We need the front pad that cushions an upper-arm stump inside a prosthetic socket. The socket's bore is 80 mm and the limb 74 mm across.

Take the socket's centre line and the mid-plane of its straps as datum; angles run from the outer side toward the front. A strap's glued end reaches to 34 degrees and a slit in the socket begins at 167. Lengthwise there is room for 29.5 mm toward the shoulder and 35 mm toward the elbow.

Three skin electrodes stand in this area. Their stems are 7 mm across, under 15 mm heads that must rest on the pad. They sit at 80 degrees, 12.5 mm toward the shoulder; at 100 degrees, 9.5 mm toward the elbow; and at 136 degrees, 1.5 mm toward the shoulder. They are fitted before the pad, and each has a lead leaving toward the elbow. Expect sweat and daily strap pressure. 50 a year.

The gap between bore and limb is (80 - 74) / 2 = 3 mm, so the pad is 3 mm foam sheet. Foam bends into the bore by hand, which means a flat laser-cut blank is enough and no mould is needed.

The pad is 52 mm long and covers 118 degrees, from 46 to 164. That keeps it clear of the strap's end and stops it 3 degrees short of the slit, where it would be pinched as the socket closes.

Each electrode gets an 8 mm hole, which clears its 7 mm stem but leaves foam under the 15 mm head. From each hole a 3.5 mm slot runs out to the elbow-side edge. The pad can then be worked over electrodes that are already wired, and the leads don't press through the foam.

CAD program (build123d, mm):

```python
"""Front liner, drawn bent as it lies in the socket. X points to the elbow, Y to the front and Z to the outer side; the socket's centre line is at y = 24, z = 0, and the mid-plane of the straps at x = -142.5."""

import math
from build123d import *

def around(x, angle, r, y=0):
    """A place on a limb's round, looking outward; the angle runs from the outer side toward the front."""
    return Pos(x, y, 0) * Rot(-angle, 0, 0) * Pos(0, 0, r)


def polar(r, angle):
    return r * math.cos(math.radians(angle)), r * math.sin(math.radians(angle))


def sunk(seats, depth):
    return [seat * Pos(0, 0, -depth) for seat in seats]


SLIP = 0.2  # printed pieces that push together, a side
FOAM_T = 3
SOCKET_Y = 24
SOCKET_R = 43
SOCKET_WALL = 3
STRAP_X = -142.5
LINER_R, LINER_W = SOCKET_R - SOCKET_WALL - 0.05, 52
LINER_FROM, LINER_WRAP, KEYHOLE = (46, 202), 118, (8, 3.5)
ELECTRODE_AT = [(-155, 80), (-133, 100), (-144, 136)]  # x, angle: two over the biceps and the reference
ELECTRODE_SEATS = [around(x, angle, SOCKET_R - SLIP, SOCKET_Y) for x, angle in ELECTRODE_AT]


def block(x, y, z, mode=Mode.ADD, at=Location()):
    """A box between two values on each axis."""
    with Locations(at * Pos(sum(x) / 2, sum(y) / 2, sum(z) / 2)):
        Box(abs(x[1] - x[0]), abs(y[1] - y[0]), abs(z[1] - z[0]), mode=mode)


def span(middle, size):
    return middle - size / 2, middle + size / 2


def boss(seats, d, low, high, mode=Mode.ADD):
    with Locations(*sunk(seats, -(low + high) / 2)):
        Cylinder(d / 2, high - low, mode=mode)


def bore(seats, d, low, high):
    boss(seats, d, low, high, Mode.SUBTRACT)


def band(start, heading, path, thick):
    """The edge of a bent strip. path: straight lengths and (angle, radius) bends to the right; the strip lies left of it."""
    at, right, left = Vector(*start), [], []
    for step in path:
        side = Vector(*polar(1, heading + 90))
        if isinstance(step, tuple):
            angle, r = step
            centre = at - side * r
            for edges, radius in ((right, r), (left, r + thick)):
                edges.append(Edge.make_three_point_arc(*[centre + Vector(*polar(radius, heading + 90 - angle * f)) for f in (0, 0.5, 1)]))
            heading -= angle
        else:
            for edges, off in ((right, 0), (left, thick)):
                edges.append(Edge.make_line(at + side * off, at + side * off + Vector(*polar(step, heading))))
        at = right[-1] @ 1
    face = Face(Wire([*right, Edge.make_line(at, left[-1] @ 1), *left, Edge.make_line(right[0] @ 0, left[0] @ 0)]))
    return face if face.normal_at().Z > 0 else -face


SOCKET_SECTION = Plane((0, SOCKET_Y, 0), x_dir=(0, 0, 1), z_dir=(-1, 0, 0))  # its angles are those of around()
start = LINER_FROM[0]
electrodes = ELECTRODE_SEATS

with BuildPart() as pad:
    with BuildSketch(SOCKET_SECTION.offset(-STRAP_X)):
        add(band(polar(LINER_R - FOAM_T, start + LINER_WRAP), start + LINER_WRAP - 90, [(LINER_WRAP, LINER_R - FOAM_T)], FOAM_T))
    extrude(amount=LINER_W / 2, both=True)
    for seat in electrodes:  # a keyhole for each electrode and its wire
        bore([seat], KEYHOLE[0], -10, 0)
        block((0, LINER_W), span(0, KEYHOLE[1]), (-10, 0), Mode.SUBTRACT, seat)

result = pad.part
```
